This housing of a lathe chuck locates every other piece from the back plate, which has a 72 mm spigot 3 mm high, three M8 bolts on 84 mm and a 100 mm rim to match flush. From that mounting face, a ring of 39 mm bore and 70.5 mm outside turns on the axis with its front at 40 mm; three pinions with 24 mm journals and 6 mm pilots lie radially at 21 mm, each held by an M6 screw from the rear, 43 mm out and 12 mm aside. Midway between them slide three jaws 14.5 mm wide, with side grooves from 44 to 51 mm that leave a 9 mm web, and teeth down to 37.5 mm; a cover seats at 10 mm on three M4 screws on 30.5 mm, and a 6 × 6 mm oiler presses into the front. Each jaw grips with up to 7.3 kN at 75 mm, at up to 3,500 r/min; 20 mm bar passes through, and 5,000 are needed yearly.

One piece has to hold spindle fit, ring, pinions and jaws in line, so front plate, rim and hub are cast together in GJL-300, with the cavity open to the rear. At 5,000 a year a pattern and core cost less than cutting all this from bar.

The hub is 38.98 mm across, for 0.02 mm of play, and is finish-turned in one chucking with the 72 mm H7 recess. Its 22 mm bore leaves an 8.5 mm wall for the M4 threads and the pilot holes.

The front face is at 55 mm, 4 mm above the jaw grooves. The slots go down to 37 mm, 3 mm past the cavity's floor, so that the jaws' teeth meet the ring. Ribs 2.5 mm deep and 7 mm high fill the jaws' grooves and take the tipping moment. The slots run out at both ends, so a T-slot cutter can pass through. A 4 mm drilling under the oiler leads to the hub.

The model, in CadQuery:

```python
"""Body. Front plate, rim and hollow hub in one, round a ring cavity that is open to the rear."""

from math import cos, radians, sin
import cadquery as cq

BODY_D, BODY_H, BORE_D = 100, 55, 22
RIM_CHAMFER, BORE_CHAMFER, EDGE = 1.2, 1, 0.5
DRILL_POINT = 0.3  # of the diameter, at 118 degrees
RECESS_D, RECESS_H = 72, 3.5  # plain chuck 100: takes the back plate's spigot
BOLT_D, BOLT_CIRCLE, BOLT_THREAD, BOLT_HOLE = 8, 84, 14, 18  # plain chuck 100: 3 x M8
CAVITY_D, CAVITY_Z, HUB_Z = 71, 40, 10
JAW_ANGLES, PINION_ANGLES = (60, 180, 300), (0, 120, 240)
SLOT_W, SLOT_DEPTH, SLOT_RELIEF = 14.5, 18, 0.3
RIB_GAP, RIB_TOP, RIB_H, RIB_CHAMFER = 9.5, 4, 7, 0.3
SLIDE_PLAY = 0.03
HUB_PLAY = 0.02
DOT_D, DOT_PITCH, DOTS_AT = 1.4, 2, 40  # one, two or three dots pair each jaw with its slot
OILER_D, OILER_H, OILER_R, OILER_ANGLE = 6, 6, 18, 235  # press-in ball oiler, JB/T 7940.4
OILER_LEAD = 0.3
OILWAY_D, OILWAY_DEPTH = 4, 19  # leads to the hub and the spiral
TOE = 23.5
PINION_Z = 21
PINION_D = 24
SEAT_MOUTH = 26.5
PILOT_D = 6
PILOT_FLOOR = 12.5
RETAINER_D = 6
RETAINER_L = 34
RETAINER_POINT = 2
RETAINER_AT, RETAINER_HOLE, RETAINER_SUNK, RETAINER_TAPPED = 43, 5, 1.5, 11
RETAINER_DEPTH = RETAINER_SUNK + RETAINER_L - DRILL_POINT * (RETAINER_HOLE - RETAINER_POINT)
SCROLL_BORE = 39
HUB_D = SCROLL_BORE - HUB_PLAY
SCREW_D = 4
SCREW_CIRCLE = 30.5
SCREW_THREAD = 9
SCREW_HOLE = 11
TAP_DRILL = {4: 3.3, 6: 5, 8: 6.8}


def polar(r, angle):
    return r * cos(radians(angle)), r * sin(radians(angle))


def turned(points, at="XZ"):
    """Revolves an outline of (radius, height) about the upright axis of a plane."""
    return cq.Workplane(at).polyline(points).close().revolve(360, (0, 0), (0, 1))


def drilled(d, depth, tap=0, thread=0):
    """A blind hole along +Z that ends in the drill's point, with its thread if it has one."""
    mouth = [(tap / 2, 0), (tap / 2, thread), (d / 2, thread)] if tap else [(d / 2, 0)]
    return turned([(0, 0), *mouth, (d / 2, depth), (0, depth + DRILL_POINT * d)])


def dots(number):
    return [DOT_PITCH * (k - (number - 1) / 2) for k in range(number)]


SCREW_PLACES = [polar(SCREW_CIRCLE / 2, angle) for angle in JAW_ANGLES]
OILER_PLACE = polar(OILER_R, OILER_ANGLE)

r, bore, hub, cavity, recess = BODY_D / 2, BORE_D / 2, HUB_D / 2, CAVITY_D / 2, RECESS_D / 2
wall, rib = SLOT_W / 2, RIB_GAP / 2
floor, rib_top = BODY_H - SLOT_DEPTH, BODY_H - RIB_TOP - SLIDE_PLAY / 2
rib_bottom = rib_top - RIB_H + SLIDE_PLAY
body = turned([(recess + EDGE, 0), (r - EDGE, 0), (r, EDGE), (r, BODY_H - RIM_CHAMFER), (r - RIM_CHAMFER, BODY_H),
               (bore + BORE_CHAMFER, BODY_H), (bore, BODY_H - BORE_CHAMFER), (bore, HUB_Z), (hub - EDGE, HUB_Z),
               (hub, HUB_Z + EDGE), (hub, CAVITY_Z), (cavity, CAVITY_Z), (cavity, RECESS_H), (recess, RECESS_H), (recess, EDGE)])

# Jaw slots, a guide rib on each wall and the jaw's number on the floor
half = [(rib, floor - SLOT_RELIEF), (rib, floor), (wall, floor), (wall, rib_bottom), (rib, rib_bottom),
        (rib, rib_top - RIB_CHAMFER), (rib + RIB_CHAMFER, rib_top), (wall, rib_top), (wall, BODY_H)]
slot = cq.Workplane("YZ").polyline(half + [(-y, z) for y, z in reversed(half)]).close().extrude(BODY_D)
for number, angle in enumerate(JAW_ANGLES, 1):
    body = body.cut(slot.rotate((0, 0, 0), (0, 0, 1), angle))
    for offset in dots(number):
        place = cq.Vector(*polar(DOTS_AT + offset, angle), floor - SLOT_RELIEF)
        body = body.cut(cq.Workplane(obj=cq.Solid.makeCone(DOT_D / 2, 0, DOT_D / 2, place, cq.Vector(0, 0, -1))))

# Pinion seats: the journal's in the rim, the pilot's in the hub
seat, pilot, mouth = PINION_D / 2, PILOT_D / 2, SEAT_MOUTH / 2
for angle in PINION_ANGLES:
    body = body.cut(turned(
        [(0, PILOT_FLOOR), (pilot, PILOT_FLOOR), (pilot, TOE), (seat, TOE), (seat, r - mouth + seat), (mouth, r), (0, r)],
        cq.Plane(origin=(0, 0, PINION_Z), xDir=(*polar(1, angle - 90), 0), normal=(0, 0, 1))))

# Tapped from the rear for the retaining screws, the mounting bolts and the cover screws
retainer_hole = drilled(RETAINER_HOLE, RETAINER_DEPTH, RETAINER_D, RETAINER_TAPPED).translate((RETAINER_AT, PINION_D / 2, 0))
for angle in PINION_ANGLES:
    body = body.cut(retainer_hole.rotate((0, 0, 0), (0, 0, 1), angle))
bolt_hole = drilled(TAP_DRILL[BOLT_D], BOLT_HOLE, BOLT_D, BOLT_THREAD)
for angle in JAW_ANGLES:
    body = body.cut(bolt_hole.translate((*polar(BOLT_CIRCLE / 2, angle), 0)))
screw_hole = drilled(TAP_DRILL[SCREW_D], SCREW_HOLE, SCREW_D, SCREW_THREAD)
for x, y in SCREW_PLACES:
    body = body.cut(screw_hole.translate((x, y, HUB_Z)))

# Oiler seat, as deep as the oiler is long, and oilway
oiler, oilway = OILER_D / 2, OILWAY_D / 2
body = body.cut(turned(
    [(0, 0), (oiler + OILER_LEAD, 0), (oiler, -OILER_LEAD), (oiler, -OILER_H), (oilway, -OILER_H),
     (oilway, -OILWAY_DEPTH), (0, -OILWAY_DEPTH - DRILL_POINT * OILWAY_D)]).translate((*OILER_PLACE, BODY_H)))

result = body
```
